Please design the beam that ties the two top side beams of a stacker's portal, front and rear. Take x from the portal's middle and z from the floor. The side beams' inner faces are at x = ±1661.1, from z = 2750 to 2851.6. Two bearers, 50.8 wide and 88.9 high, butt against the beam's inner side at x = -615 and 175 with their undersides at 2750. On the rear beam, bearing pads 57 wide and 190 long lie across the top at x = ±1505, -10 and 160. On the front one, two diagonal braces 88.9 high meet the outer face at x = ±977.

The rear beam is the worse case: about 1 kN down near the middle and 1.3 kN at each outer pad, while the hoist's chain pulls the middle pads forward with 6 kN at x = 57, against the bearers. It's indoors and dusty. We need 80 a year, all alike.

The beam spans 3,322 mm and everything that joins it butts on, so a rectangular tube with square-sawn ends does the job. I take 76.2 x 88.9 x 3 in S235, welded in and painted. The height of 88.9 equals the bearers', so each bearer is welded on over its full height. The 67 mm flat between the rounded corners carries the pads.

For strength I treat the ends as pinned: 1,000 x 3,322 / 4 plus 1,300 x 156 gives 1,030 N m. On a section modulus of 24,700 mm³ that is 42 MPa. The chain's pull bends the beam sideways between the bearers: 6,000 x 672 x 118 / 790 gives 600 N m, or 26 MPa more. The middle would sag 4.5 mm with pinned ends and 0.9 mm with fixed ones; the welded ends lie between. There are no holes, so one length serves front and rear.

The part in CadQuery (millimetres):

```python
"""Top cross beam, about its own middle, which lies 2794.45 above the floor."""

import cadquery as cq

CORNER = 1.5  # a tube's outside corner radius, in walls
POST_W = 88.9
CROSS_W, CROSS_H, CROSS_WALL = 76.2, 88.9, 3  # outside width and height, and wall thickness
HALF = 1750
POST_IN = HALF - POST_W

bore = (
    cq.Workplane("XY")
    .box(2 * POST_IN, CROSS_W - 2 * CROSS_WALL, CROSS_H - 2 * CROSS_WALL)
    .edges("|X")
    .fillet((CORNER - 1) * CROSS_WALL)
)

beam = (
    cq.Workplane("XY")
    .box(2 * POST_IN, CROSS_W, CROSS_H)
    .edges("|X")
    .fillet(CORNER * CROSS_WALL)
    .cut(bore)
)

result = beam
```
